A dispensing cradle grips a swallowable capsule by a small guard on each side, so that its jaws never touch the shell. The guard carries no current.

- Datum: the capsule's axis, at the station of the guard's hole.
- The shell offers a blind radial hole, 0.65 mm in diameter, with its floor 6.1 mm from the axis.
- From the hole a groove 0.7 mm wide runs 2.5 mm toward the nose, with its floor 7.3 mm from the axis.
- The guard is bonded into hole and groove with a medical glue, which alone keeps it from falling out.
- The jaw touches at 8.5 mm from the axis and presses inward with 2 N.
- Nothing may catch on the throat or gut, and the guard must not turn in its hole.
- Stomach acid for a day; it is swallowed.
- 40 a year, two per capsule.

A bent wire does all of this in one piece. Stainless 316 stands the acid, and 0.6 mm wire fits the hole with 0.05 mm to spare.

The leg is straight for 1.3 mm and then turns through 110 degrees on a 0.6 mm radius. The crest comes to 8.5 mm, where the jaw meets it. The 20 degrees beyond a right angle bring the 1.6 mm arm back down, so its tip drops into the groove and cannot turn.

Held at both ends, the wire is a short bridge of about 2.3 mm. The jaw's 2 N bends it with 2 × 2.3/4 = 1.15 N mm, or 54 MPa, which annealed wire takes easily. Both ends are chamfered 0.15 mm and the piece is tumbled, so no sharp edge is left to catch. The same piece, turned over, serves the other side.

CAD program (OpenSCAD, mm):

```openscad
// Side contact. A wire guard that the pack's cradle grips; it is in no circuit.
// The origin is the leg's inner end, 6.3 mm from the capsule's axis. The leg runs
// outward along y, and the arm toward the nose, which lies at -x.

$fn = 96;

CONTACT_Y = 8.2;
CONTACT_D = 0.6;
CONTACT_BEND_R = 0.6;
CONTACT_ARM = 1.6;
CONTACT_BEND = 110;
CONTACT_CHAMFER = 0.15;
CONTACT_INNER_Y = 6.3;
CONTACT_LEG = CONTACT_Y - CONTACT_BEND_R - CONTACT_INNER_Y;

eps = 0.01;

// Straight wire along z, chamfered at z = 0 and run eps into the bend.
module wire(length) {
    r = CONTACT_D / 2;
    rotate_extrude()
        polygon([
            [0, 0],
            [r - CONTACT_CHAMFER, 0],
            [r, CONTACT_CHAMFER],
            [r, length + eps],
            [0, length + eps]
        ]);
}

module contact() {
    // leg
    rotate([-90, 0, 0])
        wire(CONTACT_LEG);

    translate([-CONTACT_BEND_R, CONTACT_LEG, 0]) {
        // bend
        rotate_extrude(angle = CONTACT_BEND)
            translate([CONTACT_BEND_R, 0])
                circle(d = CONTACT_D);

        // arm
        rotate([0, 0, CONTACT_BEND])
            translate([CONTACT_BEND_R, CONTACT_ARM, 0])
                rotate([90, 0, 0])
                    wire(CONTACT_ARM);
    }
}

contact();
```
